Please design the red top cover of a toy quadcopter. Datum: fold axes at z 0, y ±22.5; x forward from the middle.

The chassis meets it at z 0, 52 mm wide, with 1.9 mm holes for 1.7 mm tapping screws at x ±20 and ±63, y ±20.6, each under a cup, 5.6 mm across and 2 mm high, that takes a 3.6 mm boss. Its battery bay, 36 mm wide between x ±33.6, rises to z 1.3. Wing knuckles, 7 mm across, turn between x ±26.5 and ±55; open, their flat tops at z 3.5 push up with 80 N each. Pins (2 mm) and trunnions (4.6 mm) continue the axes to x ±23.5 and ±57.4. Inboard of each axis a heel on the knuckle, from x ±26.5 to ±33.9, swings up into the cover at a radius of 5.3 mm as the wing folds. At x ±48.5, z 0, a detent's nose, 6 mm long and 2.4 mm high, reaches from y ±17.5 out to the knuckle.

A 9 mm button with an 11.6 mm flange, top face z 13.35, rises at x −5, y 0. A foam ring, 10 mm outside, 4 mm bore, top z 7.4, at x −5, y 9.6, must be closed and squeezed 0.8 mm. Side panels 1 mm thick have corners (−58, 15.8), (−17, 16.3), (15.5, 16.5), (27.5, 18.7), (15, 22.3), (−49.5, 22.3), mirrored. The camera bezel's top edge is at x 81.5, z 5. Propellers sweep above z 24. Yearly need: 100,000.

The cover has to look good and hold the wings down. It is ABS, moulded with 0.92 mm walls, parted at the rim and sprayed red. The roof is arched and creased, with its crest at z 16.1, well under the propellers.

Each knuckle sits in a notch whose upper edge, at z 3.5, is the stop for the open wing. Three ribs behind that edge share the 80 N with the side wall. Eight 3.6 mm bosses stand at the ends of the notches, each tied by ribs to the notch and the side wall, so the screws take the upward push close to where it arises. Half seats close over pins and trunnions.

A tube ends at z 6.6 and squeezes the foam by 0.8 mm. The button's hole is 9.6 mm across and countersunk from below, in a sunk ring. The panels lie in recesses 1.3 mm deep, which leaves them about 0.3 mm below the roof. Two ribs back the bezel's top edge.

The model, in CadQuery:

```python
"""Canopy."""

import math
from functools import cache
import cadquery as cq

HINGE_Y = 22.5
BUTTON_X = -5
WALL = 0.92
DRAFT = 0.75
SLOPE = math.tan(math.radians(DRAFT))
BODY_PILOT = 1.35
BODY_BOSS = 3.6
HALF_WIDTH, NOSE_X, NOSE_HALF, BEAK_X = 26, 81.5, 23.3, 91.5
TAIL_X, TAIL_HALF, TAIL_TIP = -80.5, 18.5, -86.5
POCKET_IN, POCKET_OUT, BELLY_HALF = 26.2, 55.3, 18.7  # the notches that take the knuckles
BELLY_Z = -10.5
SHOULDER_Z, BROW_Z, BEAK_RISE, SPINE_STEP = 5.5, 5, 2, 0.45
ROOF = [  # x, crest z, spine edge (y, z), band edge (y, z), shoulder y
    (-92, 12.4, (9, 10.2), (12, 9.2), 17),
    (-56, 14.4, (9.8, 12.1), (13.8, 11.1), 25.4),
    (-20, 15.7, (10.4, 13.9), (14.8, 12.9), 26),
    (18, 16.1, (10.5, 14.6), (15, 13.6), 26),
    (56, 15.5, (10, 14.1), (14.4, 13), 25.6),
    (94, 13.2, (8.8, 12.2), (12.5, 10.9), 21.6),
]
BEAK_FACET = [(BEAK_X, 0, 10.9), (85.8, 13, 10.3), (89.3, 0, 13.6)]
TAIL_FACET = [(-76, 0, 13.3), (-73, 13, 10.2), (TAIL_X, 18, 5.8)]
FAIRING = [(-POCKET_OUT - 0.3, HALF_WIDTH), (-63, HALF_WIDTH), (-76, 19.2)]  # blister over the rear trunnions
PANEL = [(-58, 15.8), (-17, 16.3), (15.5, 16.5), (27.5, 18.7), (15, 22.3), (-49.5, 22.3)]
PANEL_SEAT = 1.3
BUTTON_D = 9
BUTTON_RING = 12
BUTTON_SEAT = 13.7
BUTTON_GAP = 0.3
BODY_SCREW_X, BODY_SCREW_Y = (20, 63), 20.6  # a screw at each end of each knuckle
BODY_SCREWS = [(end * x, side * BODY_SCREW_Y) for x in BODY_SCREW_X for end in (1, -1) for side in (1, -1)]
BOSS_TIE_Y = 19.7  # the ribs from the canopy's bosses to the notches stand well clear of the hinge saddles
CUP_H = 2
SHOULDER_RIBS = (34.3, 41, 47.7)
BEZEL_HALF = 16.5
KNUCKLE_R = 3.5
KNUCKLE_PLAY = 0.3
KNUCKLE_IN, KNUCKLE_OUT = POCKET_IN + KNUCKLE_PLAY, POCKET_OUT - KNUCKLE_PLAY
PIN_D = 2
PIN_X = 23.5
TRUNNION_D = 4.6
TRUNNION_L = 2.4
SEAT_PLAY = 0.2
HEEL_L, HEEL_T, HEEL_X = 4.9, 2.1, 33.9  # the open wing stands on this lug behind the axis and under the canopy's shoulder before it
DETENT_X = 48.5
DETENT_Y = 17.5
NOSE_L = 6
NOSE_W = 2.4
CASE_X, CASE_Y, CASE_NOSE, CASE_NOSE_Y, CASE_PLAY = 32.5, 16.9, -39.1, 13.2, 0.2
BAY_TOP = 0.4
BOARD_T = 0.8
BOARD_Z = 3.6
BOARD_TOP = BOARD_Z + BOARD_T
BAROMETER_AT = (-5, 9.6)
FOAM_BORE = 4
FOAM_T = 3
FOAM_SQUEEZE = 0.8


def inset(points, by):
    """A polygon moved inward, with sharp corners."""
    sides = list(zip(points, points[1:] + points[:1]))
    turn = math.copysign(1, sum(a[0] * b[1] - b[0] * a[1] for a, b in sides))
    inward = [cq.Vector(a[1] - b[1], b[0] - a[0]).normalized() * turn for a, b in sides]
    moved = [cq.Vector(*p) + (m + n) * (by / (1 + m.dot(n))) for p, m, n in zip(points, inward[-1:] + inward, inward)]
    return [(p.x, p.y) for p in moved]


def both_sides(half):
    """An outline from its +y half."""
    return half + [(x, -y) for x, y in reversed(half) if y]


def rectangle(x0, x1, y0, y1):
    return [(x0, y0), (x1, y0), (x1, y1), (x0, y1)]


def stepped(points, *levels):
    """One outline lofted through levels (z, inset), with flat faces."""
    rims = [[(x, y, z) for x, y in inset(points, by)] for z, by in levels]
    sides = [[a[k - 1], a[k], b[k], b[k - 1]] for a, b in zip(rims, rims[1:]) for k in range(len(points))]
    faces = [cq.Face.makeFromWires(cq.Wire.makePolygon(corners, close=True)) for corners in (rims[0], *sides, rims[-1])]
    return cq.Solid.makeSolid(cq.Shell.makeShell(faces))


def drafted(points, z0, z1, slope=SLOPE):
    """An outline at z0, drawn to z1; it narrows on the way, or widens if slope is negative."""
    return stepped(points, (z0, 0), (z1, abs(z1 - z0) * slope))


def peg(at, z0, z1, d, slope=SLOPE):
    """A boss or core pin, d across at z0 and drafted toward z1."""
    high = z1 - z0
    return cq.Solid.makeCone(d / 2, d / 2 - high * slope, high, cq.Vector(*at, z0), cq.Vector(0, 0, 1))


def block(x0, x1, y0, y1, z0, z1):
    return cq.Solid.makeBox(x1 - x0, y1 - y0, z1 - z0, cq.Vector(x0, y0, z0))


def along_x(x0, x1, d, y=0):
    """A pin or seat on a line parallel to x."""
    return cq.Solid.makeCylinder(d / 2, x1 - x0, cq.Vector(x0, y, 0), cq.Vector(1, 0, 0))


def along_y(profile, wide):
    """An outline in (x, z), drawn out evenly to both sides."""
    return cq.Workplane("XZ").polyline(profile).close().extrude(wide / 2, both=True).val()


def centred(at, long, wide):
    return rectangle(at[0] - long / 2, at[0] + long / 2, at[1] - wide / 2, at[1] + wide / 2)


def left_and_right(*shapes):
    return [copy for s in shapes for copy in (s, s.mirror("XZ"))]


def four_corners(*shapes):
    return left_and_right(*shapes, *(s.mirror("YZ") for s in shapes))


def group(shapes):
    """Several bodies on one workplane."""
    return cq.Workplane("XY").newObject(shapes)


CANOPY_PLAN = both_sides([(BEAK_X, 0), (NOSE_X, NOSE_HALF), (POCKET_OUT + 2, HALF_WIDTH), (-POCKET_OUT, HALF_WIDTH), (TAIL_X, TAIL_HALF), (TAIL_TIP, 0)])
CASE_PLAN = both_sides([(CASE_X, CASE_Y), (-CASE_X, CASE_Y), (-CASE_X, CASE_NOSE_Y), (CASE_NOSE, CASE_NOSE_Y)])


@cache
def roof(depth):
    """The arched, creased top of the canopy, or a surface at some depth under it."""
    sections = []
    for x, crest, (spine_y, spine_z), (band_y, band_z), shoulder_y in ROOF:
        eaves = (band_y + (shoulder_y - band_y) * (band_z + 5) / (band_z - SHOULDER_Z), -5)
        blend = 0.15 * bool(depth)  # inside, the spine's step is a ramp
        half = [(spine_y * (1 - blend), spine_z + (crest - spine_z) * blend), (spine_y + 0.3, spine_z - SPINE_STEP), (band_y, band_z), eaves]
        points = inset([(0, crest), *half, *((-y, z) for y, z in reversed(half))], depth)
        sections.append(cq.Wire.makePolygon([(x, y, z) for y, z in points], close=True))
    return cq.Solid.makeLoft(sections)


def fairing(depth, up):
    """The blisters behind the rear knuckles: their upper (1) or lower (-1) half."""
    return stepped(both_sides(FAIRING), (-up * bool(depth), depth), (up * (2.6 - depth / 2), depth + 0.1), (up * (4.9 - depth), depth + 2))


@cache
def canopy_skin(depth):
    """The canopy's outer body, or the room at some depth inside it."""
    def faceted(plan, under):
        part = plan.intersect(roof(depth))
        for facet in (BEAK_FACET, TAIL_FACET):
            for side in (1, -1):
                a, b, c = (cq.Vector(x, side * y, z) for x, y, z in facet)
                normal = (b - a).cross(c - a)
                up = normal * math.copysign(1, normal.z)
                above = cq.Workplane(cq.Plane(a, b - a, up)).workplane(offset=-under).rect(400, 400).extrude(50)
                part = part.cut(above)
        return part

    plan = cq.Workplane(obj=drafted(inset(CANOPY_PLAN, depth), -bool(depth), 20))
    skin = faceted(plan, depth).union(fairing(depth, 1))
    if not depth:  # the spine's step runs on down the beak and the tail
        spine = drafted(both_sides([(x, y - 0.3) for x, _, (y, _), *_ in (ROOF[-1], ROOF[0])]), 0, 20)
        skin = skin.union(faceted(plan.intersect(spine), -SPINE_STEP))
    return skin


def panel_recess(margin, depth):
    """What lies over the left side panel's seat, down to a depth under the roof."""
    return cq.Workplane(obj=drafted(inset(PANEL, -margin), 2, 20, -SLOPE)).cut(roof(depth)).val()


def under_beak():
    """The room under the overhang, and the opening behind it that the bezel fills."""
    reach = 2 * (BEAK_X - NOSE_X)
    side = [(NOSE_X, -2), (NOSE_X, BROW_Z), (NOSE_X + reach, BROW_Z + 2 * BEAK_RISE), (NOSE_X + reach, -2)]
    opening = drafted(rectangle(NOSE_X - 2, NOSE_X + 1, WALL - NOSE_HALF, NOSE_HALF - WALL), -1, BROW_Z - 1)
    return [along_y(side, 60), opening]


def knuckle_notches():
    """Their upper edges are the shoulders that the open wings bear on."""
    return four_corners(drafted(rectangle(POCKET_IN, POCKET_OUT, BELLY_HALF + 0.5, 30), -1, KNUCKLE_R))


def hinge_seats():
    """Half seats for pins and trunnions, and the windows of the detents; both shells have them."""
    return four_corners(
        along_x(PIN_X - 0.1, KNUCKLE_IN, PIN_D + SEAT_PLAY, HINGE_Y),
        along_x(KNUCKLE_OUT, KNUCKLE_OUT + TRUNNION_L + 0.4, TRUNNION_D + SEAT_PLAY, HINGE_Y),
        block(DETENT_X - NOSE_L / 2 - 0.2, DETENT_X + NOSE_L / 2 + 0.2, DETENT_Y - 0.5, BELLY_HALF + 0.3, -NOSE_W / 2 - 0.1, NOSE_W / 2 + 0.1))


def heel_slots():
    """In the lower body their floors are the stops for the wings' heels; in the canopy they let the heels swing up."""
    swing = math.hypot(HEEL_L, HEEL_T) + KNUCKLE_PLAY
    return four_corners(block(POCKET_IN, HEEL_X + KNUCKLE_PLAY, HINGE_Y - swing, BELLY_HALF + 0.6, -HEEL_T, math.sqrt(swing ** 2 - (HINGE_Y - BELLY_HALF) ** 2)))


def saddles(z):
    """Ribs from the seam to a height, which lengthen the seats of pins and trunnions."""
    spans = ((PIN_X, POCKET_IN - 0.5, PIN_D / 2 - 0.1), (POCKET_OUT + 0.5, KNUCKLE_OUT + TRUNNION_L, TRUNNION_D / 4))
    return four_corners(*[drafted(rectangle(x0, x1, HINGE_Y - half, HINGE_Y + half), 0, z, -SLOPE) for x0, x1, half in spans])


def bay(grown):
    """The battery bay, open to the belly; grown by a wall it is the box that the bay makes inside the body."""
    return drafted(inset(CASE_PLAN, -CASE_PLAY - grown), BAY_TOP + grown, BELLY_Z - 1, -SLOPE)


skirt_y = BELLY_HALF - WALL
ribs = cq.Workplane("XY").union(group(four_corners(
    drafted(rectangle(POCKET_IN - WALL, POCKET_OUT + WALL, skirt_y, BELLY_HALF), 0, 16, -SLOPE),
    drafted(rectangle(POCKET_IN - WALL, POCKET_IN, skirt_y, HALF_WIDTH), 0, 16, -SLOPE),
    drafted(rectangle(POCKET_OUT, POCKET_OUT + WALL, skirt_y, HALF_WIDTH), 0, 16, -SLOPE))))
for x in SHOULDER_RIBS:  # they clear the turning knuckle and bear on the open wing
    ribs = ribs.union(group(four_corners(*[
        drafted(rectangle(x, x + WALL, y, HALF_WIDTH), z, 16, -SLOPE)
        for y, z in ((skirt_y, KNUCKLE_R + KNUCKLE_PLAY), (HINGE_Y + 1.2, KNUCKLE_R))])))
ribs = ribs.union(group(saddles(16)))
ribs = ribs.union(drafted(rectangle(NOSE_X - WALL - 0.1, NOSE_X - 0.1, -HALF_WIDTH, HALF_WIDTH), BROW_Z, 16, -SLOPE))  # holds the bezel down
for x, z in ((NOSE_X - WALL - 0.3, BROW_Z - 1), (NOSE_X - 0.5, BROW_Z)):  # two ribs back the bezel's top edge
    ribs = ribs.union(group(left_and_right(drafted(rectangle(NOSE_X - 4, x, BEZEL_HALF - 4, BEZEL_HALF - 4 + WALL), z, 16, -SLOPE))))
ribs = ribs.union(group([peg(at, 0, 18, BODY_BOSS, -SLOPE) for at in BODY_SCREWS]))
for x, wall_x, z in zip(BODY_SCREW_X, (POCKET_IN - 0.5, POCKET_OUT + 0.5), (CUP_H + 0.2, KNUCKLE_R)):  # each boss is tied to its notch's end and to the side wall
    ribs = ribs.union(group(four_corners(
        drafted(centred(((x + wall_x) / 2, BOSS_TIE_Y), abs(x - wall_x), WALL), z, 16, -SLOPE),
        drafted(rectangle(x - WALL / 2, x + WALL / 2, BODY_SCREW_Y, HALF_WIDTH), CUP_H + 0.2, 16, -SLOPE))))
tube = BAROMETER_AT, BOARD_TOP + FOAM_T - FOAM_SQUEEZE, 18
ribs = (
    ribs
    .union(cq.Workplane(obj=peg(*tube, FOAM_BORE + 1 + 2 * WALL, -SLOPE)).cut(peg(*tube, FOAM_BORE + 1)))
    .union(peg((BUTTON_X, 0), BUTTON_SEAT, 18, BUTTON_RING + 2 * WALL))
    .intersect(canopy_skin(WALL / 2))
)

room = canopy_skin(WALL).cut(group(left_and_right(panel_recess(WALL, PANEL_SEAT + WALL))))

canopy = (
    canopy_skin(0)
    .cut(room)
    .union(ribs)
    .cut(group([*under_beak(), *knuckle_notches(), *hinge_seats(), *heel_slots(), bay(WALL + 0.2)]))
    .cut(group(left_and_right(panel_recess(0, PANEL_SEAT))))
    .cut(group([peg(at, 0, 18, BODY_PILOT + 0.03) for at in BODY_SCREWS]).intersect(room))
    .cut(peg((BUTTON_X, 0), BUTTON_SEAT + WALL, 18, BUTTON_RING, -0.2))
    .copyWorkplane(cq.Workplane(cq.Plane((BUTTON_X, 0, BUTTON_SEAT), (1, 0, 0), (0, 0, -1))))
    .cskHole(BUTTON_D + 2 * BUTTON_GAP, BUTTON_D + 2 * (BUTTON_GAP + 0.45), 90, 3)
)

result = canopy
```
